The robot's upper cargo door is a moulded skin with an open back. Design the panel that closes it: guests see it whenever they take out a meal, and it gets wiped daily. 3,000 a year.

x runs from the robot's middle, z from the door's lower edge, depth back from the ends of the skin's bosses, all in one plane. Bosses for 4.2 mm screws stand at x 72, 96 and 120, at z 51.5 and 189; these screws also hold the hinge knuckles, on the back of your panel. Bosses for 3.5 mm screws are at x −120, −55 and 10, z 51.5, and at x −108 and −92, z 189; the last two also hold the lock's striker.

The skin's inner face lies 7 to 12 mm ahead of the bosses. Shut, the door rests on a 15 mm rubber buffer at x −136.5, z 23.5 to 31.5, whose face is at depth 3. Stay within x −160 to 134 and z 23.5 to 214.

A flat plate would leave a gap all round where crumbs collect, so this is a shallow tray: a smooth back and a rim that runs forward to 0.3 mm from the skin and follows its curve.

The back is 3 mm thick, which puts it exactly on the buffer. It is 277 mm wide and 180 mm high, so it ends 3 mm short of the hinge barrels and still meets the buffer over 6.5 mm of its 8 mm height. Knuckles and striker clamp it against the bosses, so it is only squeezed there. The three screws along the lower row tie it to the skin and make a box of the two.

ABS takes daily wiping and knocks. It is injection moulded with 1° of draft on the rim and plain holes of 4.6 and 4 mm, all in the direction of draw, so the mould needs no slides.

The part in CadQuery (millimetres):

```python
"""Upper door panel, where it sits in the robot: z counts from the floor, with the door's lower edge at 666; the front faces -y, and the skin's bosses end at y = -167."""

import math
import cadquery as cq

WALL = 3  # moulded covers
DRAFT = 1
SEAM = 0.3
SIDES = (1, -1)
CLEAR = {2: 2.4, 3: 3.4, 3.5: 4, 4: 4.5, 4.2: 4.6, 5: 5.5, 6: 6.6, 8: 9}
BODY_ROWS = [
    (356, 233, 233, 233, 2), (376, 231, 225, 229, 2.1), (400, 227, 214, 222, 2.35), (430, 221, 202, 213, 2.75),
    (470, 212, 191, 202, 3.5), (520, 201, 184, 191, 4.8), (580, 192, 181, 182, 6.5), (652, 189, 180, 179, 8),
    (730, 193, 180, 181, 8.2), (810, 199, 181, 185, 8), (890, 205, 182, 189, 7.8), (970, 211, 183, 193, 7.6),
]
TURNS = [q + a for q in (90, 180, 270, 360) for a in (0, 10, 20, 29, 36, 41, 45, 49, 54, 61, 70, 80)]
BAND_Z = 652
BAND_H = 24
BAND_Z0, BAND_Z1 = BAND_Z - BAND_H / 2, BAND_Z + BAND_H / 2
DOOR_GAP = 2
DOOR_ZS = [(375, BAND_Z0 - DOOR_GAP), (BAND_Z1 + DOOR_GAP, 884)]
FLOOR_Z, FLOOR_T = 373.5, 4
FLOOR_TOP = FLOOR_Z + FLOOR_T
SHEET = 2.5
ROOF_TOPS = [z1 + 19 for _, z1 in DOOR_ZS]
SHELF_GAP = 30
SHELF_TOP = ROOF_TOPS[0] + SHELF_GAP + SHEET
BAY_FLOORS = [FLOOR_TOP, SHELF_TOP]
PANEL_Y, PANEL_X0, PANEL_X1, PANEL_MARGIN = -164, -146, 131, 13  # the doors' inner panels
KNUCKLE_H = 54
KNUCKLE_DROP = 2
KNUCKLE_SCREW_XS = (72, 96, 120)
KNUCKLE_SCREW_Z, PANEL_SCREW_XS = KNUCKLE_H / 2, [(-120,), (-120, -55, 10)]  # of the lower and the upper door; the upper one's three screws make a box of panel and skin
LOCK_X = -100


def squircle(turn, half, front, rear, fullness):
    """The point of a body section at an angle from +x."""
    c, s = math.cos(math.radians(turn)), math.sin(math.radians(turn))
    k = (abs(c) ** fullness + abs(s) ** fullness) ** (-1 / fullness)
    return half * k * c, (rear if s > 0 else front) * k * s


def skin_point(row, turn, inset):
    def at(k, t):
        z, *section = BODY_ROWS[min(max(k, 0), len(BODY_ROWS) - 1)]
        return cq.Vector(*squircle(t, *section), z)

    along, up = at(row, turn + 0.5) - at(row, turn - 0.5), at(row + 1, turn) - at(row - 1, turn)
    out = cq.Vector(along.y, -along.x, 0).normalized()
    return at(row, turn) - out * (inset * math.hypot(1, up.dot(out) / up.z))


def skin_section(row, inset):
    points = [skin_point(row, t, inset) for t in TURNS]
    return cq.Wire.assembleEdges([cq.Edge.makeSpline(points, periodic=True, parameters=[*TURNS, TURNS[0] + 360])])


def skin(inset=0):
    """The cargo body as one solid, from its round foot to its square top, or the room a wall leaves inside it."""
    return cq.Workplane(obj=cq.Solid.makeLoft([skin_section(row, inset) for row in range(len(BODY_ROWS))]))


def knuckle_heights(bay):
    return BAY_FLOORS[bay] + 1, DOOR_ZS[bay][1] - KNUCKLE_DROP - KNUCKLE_H


def door_screws(bay):
    """Place and size of each screw in a door."""
    low, high = (z + KNUCKLE_SCREW_Z for z in knuckle_heights(bay))
    return ([(x, z, 4.2) for x in KNUCKLE_SCREW_XS for z in (low, high)] + [(LOCK_X + side * 8, high, 3.5) for side in SIDES]
            + [(x, low, 3.5) for x in PANEL_SCREW_XS[bay]])


def door_tray(bay, inset=0):
    z0, z1 = BAY_FLOORS[bay] + 1.5, DOOR_ZS[bay][1] - PANEL_MARGIN
    profile = cq.Sketch().rect(PANEL_X1 - PANEL_X0 - 2 * inset, z1 - z0 - 2 * inset).vertices().fillet(7 - inset)
    return (
        cq.Workplane("XZ", origin=((PANEL_X0 + PANEL_X1) / 2, PANEL_Y - inset, (z0 + z1) / 2))
        .placeSketch(profile)
        .extrude(70, taper=-DRAFT)
    )


bay = 1

panel = door_tray(bay).cut(door_tray(bay, WALL)).intersect(skin(WALL + SEAM))
for x, z, d in door_screws(bay):
    panel = panel.cut(cq.Workplane("XZ", origin=(x, PANEL_Y, z)).circle(CLEAR[d] / 2).extrude(WALL))

result = panel
```
